On the vehicle's left front corner, a metal beam carries a lidar. It needs a smooth cover from the lidar's round housing back to the body.

Datum: the lidar's axis, at the beam's top. The housing is 117 in diameter up to 18 above the datum; from there to 57 stands the lidar's window, 107 in diameter. The beam is 12 thick and 20 wide, and runs back and inward at 7°. It ends at a block 55 long, centred 268 behind, which stands 23 above the beam's top. An M4 thread in the beam's underside, 127 behind and 15 inward, is yours. A 10 mm rib and two leads, 6 and 2 thick, share the inside. The thin one comes down from above, 66 behind and 8 inward.

At the curved body, hide a window 92 long and 43 high, centred 254 behind and 5 up. The beam is fixed to the steel frame, but the ABS body stands on rubber mounts and moves up to 3 against it. The cover carries no load. Sun, rain, car washes. 100 a year.

The shape tapers, bends inward and ends on a curved body. For 100 a year a mould isn't worth its price, so I print it in PA12 powder, then fill and paint it.

It is a hollow skin, 3 mm thick, lofted through nine rounded sections. At the lidar it is 45 wide and 52 high, enough for beam, rib and leads. Toward the body it grows to 117 high and covers the window.

A round cut of 117.6 fits the housing with 0.3 mm all round, but only up to 18 above the datum. Above that, the cover's end stands 13 mm high behind the lidar's window and hides its low beams, from 16° outward to 28° inward of straight back. The block, 23 high, must pass through this end, so it can't drop to 18. I ask the driving computer's programmer to treat that sector as blind; until that is done, the vehicle mustn't drive. The rear edge follows the body's surface at 4 mm, as much as the block has above and below in the window. At 0.4 mm the paint would rub: 35 K of warmth alone push the body's side out by 490 × 0.00008 × 35 = 1.4 mm, toward the cover. In all, the body moves up to 3, which leaves 1. The cover is open toward the housing and the body, and slides over the beam from the block's end.

One screw holds it: a 12 mm boss inside meets the beam's underside, with a 4.5 mm hole. A 5 mm hole on top admits the thin lead.

The part in CadQuery (millimetres):

```python
"""Left lidar arm. z is up, -y is forward, +x is the vehicle's left. The origin lies on the floor midway between the axles; the brief's datum is at (LIDAR_X, LIDAR_Y, LIDAR_Z)."""

import math
import cadquery as cq

HALF_W = 490
DRAFT = 1.5
SKIN_FOOT = 120
SKIN_SECTIONS = 24
SKIN = [
    (-1303, 120, -1075, 120, 3.3), (-1303, 260, -1077, 260, 3.3), (-1302, 410, -1076, 410, 3.3), (-1298, 570, -1070, 560, 3.3),
    (-1283, 740, -1055, 715, 3.25), (-1250, 905, -1025, 865, 3.2), (-1198, 1065, -982, 1005, 3.15), (-1122, 1213, -922, 1125, 3.1),
    (-1010, 1346, -845, 1210, 3), (-868, 1438, -750, 1258, 3.2), (-700, 1475, -635, 1272, 3.45), (-530, 1480, -505, 1274, 3.55),
    *[(y, 1480, y, 1274, 3.55) for y in range(-355, 521, 175)],
    (695, 1480, 688, 1274, 3.6), (870, 1476, 836, 1275, 3.7), (1035, 1443, 953, 1268, 3.85), (1150, 1338, 1027, 1218, 3.9),
    (1200, 1178, 1062, 1112, 3.9), (1232, 1005, 1092, 970, 3.9), (1253, 830, 1115, 810, 3.9), (1265, 650, 1128, 640, 3.9),
    (1271, 470, 1135, 465, 3.9), (1272, 295, 1137, 295, 3.9), (1272, 120, 1137, 120, 3.9),
]
LIDAR_X = 535
LIDAR_Y = -1267
LIDAR_Z = 1012
POD_D = 117
POD_WALL = 3
BEAM_T = 12
BEAM_COVER_Y = -1140
BEAM_SLANT = math.degrees(math.atan2(LIDAR_X - 503, -1000 - LIDAR_Y))
ARM_ROWS = [(-1226, 508, 553, 991, 1043), (-1191, 504, 549, 992, 1044), (-1156, 499, 545, 992, 1045), (-1121, 494, 541, 992, 1046), (-1086, 487, 538, 990, 1051),
            (-1051, 473, 536, 981, 1066), (-1016, 462, 532, 975, 1084), (-981, 458, 523, 976, 1093), (-946, 458, 499, 984, 1091)]


def boss(d, span, point):
    """A round boss at a point of the floor plan, between two heights."""
    return cq.Workplane("XY", origin=(*point, span[0])).circle(d / 2).extrude(span[1] - span[0])


def rounded_plate(plane, size, radius):
    outline = cq.Workplane(plane).rect(*size).val()
    return outline.fillet2D(radius, outline.Vertices())


def skin_point(row, turn):
    yc, zc, ys, zs, full = row
    reach = (abs(math.sin(turn)) ** full + abs(math.cos(turn)) ** full) ** (-1 / full)
    x = HALF_W * reach * math.sin(turn)
    lean = math.tan(math.radians(DRAFT)) * abs(x) / math.hypot(yc - ys, zc - zs)
    out = reach * math.cos(turn) * (1 - lean)
    return cq.Vector(x, ys + (yc - ys) * out, zs + (zc - zs) * out)


def even_turns(count):
    """Angles from the centre line to the flat side that lie evenly along the skin; one more, close to the side, leads the skin into it at a tangent."""
    fine = [k * math.pi / 1000 for k in range(501)]
    points = [skin_point(SKIN[len(SKIN) // 2], turn) for turn in fine]
    run = [0]
    for a, b in zip(points, points[1:]):
        run.append(run[-1] + (b - a).Length)
    turns = []
    for k in (*range(count), count - 0.2):
        turns.append(max(turn for turn, length in zip(fine, run) if length <= run[-1] * k / count))
    return turns + [math.pi / 2]


def skin(out=0):
    """The left half of the body, grown by out."""
    wires, steps = [], list(range(len(SKIN)))
    for turn in even_turns(SKIN_SECTIONS):
        line = cq.Edge.makeSpline([skin_point(row, turn) for row in SKIN], parameters=steps)
        points = []
        for step, row in zip(steps, SKIN):
            across = skin_point(row, turn + 1e-4) - skin_point(row, turn - 1e-4)
            normal = across.cross(line.tangentAt(step, mode="parameter")).normalized()
            points.append(skin_point(row, turn) + normal * out)
        points[0], points[-1] = (cq.Vector(p.x, p.y, SKIN_FOOT) for p in (points[0], points[-1]))
        wires.append(cq.Wire.assembleEdges([
            cq.Edge.makeSpline(points, parameters=steps),
            cq.Edge.makeLine(points[-1], points[0]),
        ]))
    return cq.Workplane(obj=cq.Solid.makeLoft(wires))


def beam_x(y):
    return LIDAR_X - (y - LIDAR_Y) * math.tan(math.radians(BEAM_SLANT))


def arm_body(wall):
    sections = []
    for k, (y, x0, x1, z0, z1) in enumerate(ARM_ROWS):
        shift = -wall if k in (0, len(ARM_ROWS) - 1) else 0
        plane = cq.Plane(origin=((x0 + x1) / 2, y + shift, (z0 + z1) / 2), xDir=(1, 0, 0), normal=(0, 1, 0))
        sections.append(rounded_plate(plane, (x1 - x0 - 2 * wall, z1 - z0 - 2 * wall), 11 - wall))
    return cq.Workplane(obj=cq.Solid.makeLoft(sections))


screw = (beam_x(BEAM_COVER_Y), BEAM_COVER_Y)
result = (
    arm_body(0)
    .cut(arm_body(POD_WALL))
    .union(boss(12, (LIDAR_Z - BEAM_T - 9, LIDAR_Z - BEAM_T), screw))
    .cut(boss(4.5, (970, LIDAR_Z), screw))
    .cut(boss(POD_D + 0.6, (950, 1100), (LIDAR_X, LIDAR_Y)))
    .cut(boss(5, (1030, 1060), (beam_x(LIDAR_Y + 66), LIDAR_Y + 66)))
    .cut(skin(4))  # the body moves up to 3 against the cover
)
```
